Where a robot's forearm meets its elbow housing, both castings have a 150 mm pilot bore, 3 mm deep in the housing and 6 mm deep in the forearm, where an O-ring recess widens the first 2.3 mm, and something must line them up. Screws outside the bores clamp the joint and carry its load. At the bottom of the housing's bore lies a ball bearing, 80 mm outside and 50 mm inside, flush with the bore's floor; it must not creep out, while its inner ring, 60 mm across, and a 50 mm shaft turn freely. The maker builds 3,000 robots a year, with one such joint each.

A loose ring lets both castings keep simple bores, with no spigot standing on either face to be machined round.

It is turned from C45 to 149.84 mm, which leaves 0.16 mm in each 150 mm bore: enough to slide in by hand, and close enough to line up the joint. The two bores make a room 3 + 6 = 9 mm deep. At 8.8 mm long, the ring can't hold the clamped faces apart.

The 74 mm bore overlaps the bearing's outer ring by 3 mm all round, so the ring is also the bearing's retainer. It stands 7 mm clear of the inner ring. All edges have a 0.5 mm lead-in. It carries no working load, so it needs no hardening.

The part in build123d (millimetres):

```python
"""Centring ring."""

import math
from collections import namedtuple
from build123d import *

Ring = namedtuple("Ring", "bore outside width")
LEAD_IN = 0.5
LARGE_PILOT_PLAY = 0.16
FOREARM_PILOT = 150
B6010 = Ring(50, 80, 16)
FEATURES = []


def note(kind, label, plane, **sizes):
    FEATURES.append(dict(kind=kind, label=label, plane=plane, **sizes))


def outline(corners):
    """A face as it is, from a diameter, or through corners (x, y) and rounded corners (x, y, r)."""
    if isinstance(corners, Face):
        return corners
    if not isinstance(corners, (list, tuple)):
        return Face(Wire.make_circle(corners / 2))
    points, turns = [Vector(*c[:2]) for c in corners], []
    for k, corner in enumerate(corners):
        p = points[k]
        a, b = (points[k - 1] - p).normalized(), (points[(k + 1) % len(points)] - p).normalized()
        r, half = corner[2] if len(corner) > 2 else 0, math.radians(a.get_angle(b)) / 2
        turns.append((p + a * r / math.tan(half), p + (a + b).normalized() * (r / math.sin(half) - r), p + b * r / math.tan(half)) if r else (p,))
    edges = []
    for turn, following in zip(turns, turns[1:] + turns[:1]):
        edges += [Edge.make_three_point_arc(*turn)] if len(turn) > 1 else []
        edges.append(Edge.make_line(turn[-1], following[0]))
    face = Face(Wire(edges))
    return face if face.normal_at().Z > 0 else -face


def turned(profile, ground=()):
    """A turned body about Z; ground lists the diameters that are ground to size."""
    revolve(Plane.XZ * outline(profile), Axis.Z)
    note("turned", "body", Plane.XY, profile=profile, ground=ground)


def stepped(outside, inside=()):
    """The profile of outside and inside steps (diameter, from, to), with a lead-in on every outer edge."""
    points = [(d / 2, z) for d, *ends in outside for z in ends]
    points += [(d / 2, z) for d, *ends in inside[::-1] for z in ends[::-1]] or [(0, outside[-1][2]), (0, outside[0][1])]
    profile = []
    for k, (r, z) in enumerate(points):
        back, on = (Vector(*points[(k + n) % len(points)]) - Vector(r, z) for n in (-1, 1))
        edge = r > 0 and on.cross(back).Z > 0 and min(back.length, on.length) > 2 * LEAD_IN
        profile += [(r + LEAD_IN * v.X / v.length, z + LEAD_IN * v.Y / v.length) for v in (back, on)] if edge else [(r, z)]
    return profile


with BuildPart() as ring:
    turned(stepped([(FOREARM_PILOT - LARGE_PILOT_PLAY, 0, 8.8)], [(B6010.outside - 6, 0, 8.8)]))

result = ring.part
```
